This part joins a robot's base reducer to the turret above it, 400 times a year. From the reducer's output face, which is 97 mm across with twelve M5 threads on a 72 mm circle, the turret's underside is 17.5 mm up; it has a 138 mm pilot bore, sixteen M4 threads and a 4 mm dowel on a 152 mm circle. A lip seal for a 100 mm shaft sits from 1.5 mm below the output face to 4.5 mm above it, in a fixed ring whose top is level with the seal's. On that ring stands a stop horn 7.4° wide, between radii of 58 and 72 mm and up to 11.5 mm; the turret must stop against it 171.5° each way, at 700 N m. A 34 mm cable tube, held by two M3 screws on a 42 mm circle, passes through the centre. Drive torque peaks at 268 N m, and coolant may reach the seal.

Pilot, seal track and stop in one piece means steel: C45, turned, with the dog milled and the whole nickel plated against coolant.

A skirt 2 mm deep fits over the 97 mm output, and its outside is the 100 mm seal track. The floor is 8 mm thick. An 84 mm recess above it takes the twelve M5 heads, and a 34.1 mm bore passes the tube. At the top a 159 mm flange, 5 mm thick, carries the sixteen M4 screws, with a 5 mm spigot in the turret's bore. At 6 kN each they hold 16 × 6000 × 0.12 × 0.076 = 875 N m by friction, above the stop's 700.

The dog is 9.6° wide, because 9.6 + 7.4 = 17° leaves 171.5° each way. It runs into the flange above, and into the neck with 8.5 mm root radii. At 65 mm radius it takes 10.8 kN on 14 × 6.5 mm, or 118 MPa. It clears the fixed ring by 0.5 mm.

CAD program (FreeCAD, mm):

```python
"""J1 spool."""

import math
import FreeCAD as App
import Part
from FreeCAD import Vector

SHOULDER_Z = 385
PLAY, MILLED_PLAY = 0.04, 0.12  # on the diameter: added to the skirt's bore, and taken off the spigot
LEAD = 0.5  # lead-in chamfer
CLEAR = {2.5: 2.9, 3: 3.4, 4: 4.5, 5: 5.5, 6: 6.6, 8: 9, 10: 11}
DOWEL_FREE = 4.02
TWELVE, SIXTEEN = (tuple((k + 0.5) * 360 / count for k in range(count)) for count in (12, 16))
GEAR1_OUT_D = 97
GEAR1_OUT_PCD, GEAR1_OUT_M = 72, 5
GEAR1_RING_DEPTH = 11
GEAR1_FLANGE_T = 25
SPIGOT = 2
LINER1_D, LINER1_PCD = 34, 42
DECK_Z = 213.5
NUT_T = 8
NUT_D = 144
STOP_RING_T = 10.5
J1_STOP = 171.5
HORN_ANGLE = 3.7
DOG_GAP = 0.5
BLOCK_ROOT = 8.5
J1_SEAL_D = 100
SPOOL_D = 159
SPOOL_PCD = 152
SPOOL_T = 5
SPOOL_PILOT = (138, 5)
SPOOL_RECESS = 84
HUB_T = 8
SKIRT_Z = -129


def angled(z, pcd, angles):
    return [Vector(pcd / 2 * math.cos(math.radians(a)), pcd / 2 * math.sin(math.radians(a)), z) for a in angles]


J1_OUTPUT = DECK_Z + GEAR1_FLANGE_T
NUT_Z, SPOOL_H = DECK_Z + GEAR1_RING_DEPTH, SHOULDER_Z + SKIRT_Z - J1_OUTPUT
STOP_RING_Z, DOG_ANGLE = NUT_Z + NUT_T, 180 - J1_STOP - HORN_ANGLE
DOG_UNDER = STOP_RING_Z + STOP_RING_T + DOG_GAP - J1_OUTPUT


def sector(inner, outer, half, low, high):
    """A block whose flanks run to the origin, half degrees either side of x."""
    slope = math.tan(math.radians(half))
    points = [Vector(r, way * r * slope, low) for r, way in ((inner, -1), (outer, -1), (outer, 1), (inner, 1))]
    return Part.Face(Part.makePolygon(points + points[:1])).extrude(Vector(0, 0, high - low))


def beside_a_block(inner, outer, half, low, high):
    """The ring that a cutter clears, to leave a stop's block along x."""
    base = Vector(0, 0, low)
    air = Part.makeCylinder(outer / 2, high - low, base).cut(Part.makeCylinder(inner / 2, high - low, base))
    air = air.cut(sector(inner / 4, outer, half, low, high)).Solids[0]
    roots = [
        e for e in air.Edges
        if e.BoundBox.ZLength > (high - low) / 2 and math.hypot(e.CenterOfMass.x, e.CenterOfMass.y) < inner / 2 + 1
    ]
    return air.makeFillet(BLOCK_ROOT, roots)


def spun(points):
    """The solid that a half section (radius, z) sweeps round z."""
    corners = [Vector(r, 0, z) for r, z in points]
    return Part.Face(Part.makePolygon(corners + corners[:1])).revolve(Vector(0, 0, 0), Vector(0, 0, 1), 360)


def broken(points):
    """A half section whose corners (radius, z, chamfer) are broken."""
    out = []
    for before, here, after in zip(points[-1:] + points, points, points[1:] + points[:1]):
        if len(here) == 2:
            out.append(here)
            continue
        for other in (before, after):
            part = here[2] / math.dist(here[:2], other[:2])
            out.append((here[0] + (other[0] - here[0]) * part, here[1] + (other[1] - here[1]) * part))
    return out


def drill(places, d, depth):
    return [Part.makeCylinder(d / 2, depth, place, Vector(0, 0, -1)) for place in places]


def spool_section():
    """From the J1 output face; the seal runs on its neck."""
    seat, track, rim, centre = (GEAR1_OUT_D + PLAY) / 2, J1_SEAL_D / 2, SPOOL_D / 2, (LINER1_D + 0.1) / 2
    spigot, end, low = (SPOOL_PILOT[0] - MILLED_PLAY) / 2, SPOOL_H + SPOOL_PILOT[1], SPOOL_H - SPOOL_T
    neck = [(centre, 0), (seat, 0), (seat, -SPIGOT, 0.3), (track, -SPIGOT, LEAD), (track, DOG_UNDER), (NUT_D / 2, DOG_UNDER, LEAD), (NUT_D / 2, low)]
    return broken([*neck, (rim, low, LEAD), (rim, SPOOL_H, 0.3), (spigot, SPOOL_H), (spigot, end, LEAD), (SPOOL_RECESS / 2, end, LEAD), (SPOOL_RECESS / 2, HUB_T), (centre, HUB_T, LEAD)])


def beside_the_dog():
    return beside_a_block(J1_SEAL_D + 1, NUT_D + 18, DOG_ANGLE, DOG_UNDER, SPOOL_H - SPOOL_T)


spool = spun(spool_section())
spool = spool.cut(beside_the_dog()).removeSplitter()

holes = drill(angled(HUB_T, GEAR1_OUT_PCD, TWELVE), CLEAR[GEAR1_OUT_M], HUB_T)
holes += drill(angled(HUB_T, LINER1_PCD, (0, 180)), 3, HUB_T)
holes += drill(angled(SPOOL_H, SPOOL_PCD, SIXTEEN), CLEAR[4], SPOOL_T)
holes += drill(angled(SPOOL_H, SPOOL_PCD, (0,)), DOWEL_FREE, SPOOL_T)
spool = spool.cut(holes).removeSplitter()

result = spool
Part.show(result)
```
